- Hangs a stacker's tilting fork frame on its pivot pin. One on each side, 120 a year.
- Datum: the pin's axis, in mm.
- Bearing: spherical plain bearing, outer ring 62 across and 22 wide, held without play.
- Fork frame: a flat front face 46 behind the axis. It is an upper bar from 17 to 132 below the axis, with an upright plate under that.
- Carriage: a clevis with a 28.6 gap. Its closed end is 59 in front of the axis. A shelf lies 232 below.
- Motion: 2 degrees forward to 4 back.
- Load with 4 t: the frame pulls 50 kN to the rear and 22 kN down.
- Indoors; moves at each pick-up.

The frame pulls mainly to the rear, so the lug is a plate on edge, in line with that pull. S355 of 25.4 mm leaves 1.6 mm each side in the clevis and covers the bearing's 22 mm ring.

Round the bearing 21 mm of steel remain above and in front. Above the hole, half the pull gives 25 kN / 533 mm² = 47 MPa. The front edge is 52 mm from the axis, so it stays 6 mm clear of the clevis's closed end throughout the tilt.

The lug runs down to 180 mm below the axis, past the bar and on to the upright. That gives 163 mm of seat, and about 47 MPa at its upper end.

It is laser-cut and welded first. Only then is the seat milled and honed to 61.97 mm, in line with the other side's, because welding would pull a finished bore out of place. The bearing is pressed in with 0.03.

The model, in CadQuery:

```python
"""Pivot lug. Hangs the fork frame on its pivot. Drawn from the side, x to the rear and y up; the pin's axis is at PIVOT, not at the origin."""

import cadquery as cq

T25 = 25.4
BEARING_PRESS = 0.03  # interference on the diameter, N7
BAR_X = 958
PIVOT = (912, 580)
BALL_OUT = 62
LUG_EYE = 52
LUG_LOW = 400


def corner(px, py):
    """Picks the upright edge at a corner of the outline."""
    return cq.selectors.NearestToPointSelector((px, py, T25 / 2))


LUG_BORE = BALL_OUT - BEARING_PRESS

x, z = PIVOT
lug = (
    cq.Workplane("XY")
    .polyline([
        (BAR_X, LUG_LOW),
        (BAR_X, z + LUG_EYE),
        (x - LUG_EYE, z + LUG_EYE),
        (x - LUG_EYE, z - 25),
        (BAR_X - 22, LUG_LOW),
    ])
    .close()
    .extrude(T25)
    .edges(corner(BAR_X, z + LUG_EYE)).fillet(35)
    .edges(corner(x - LUG_EYE, z + LUG_EYE)).fillet(48)
    .edges(corner(x - LUG_EYE, z - 25)).fillet(40)
    .faces(">Z").workplane(origin=(x, z, T25))
    .hole(LUG_BORE)
)

result = lug
```
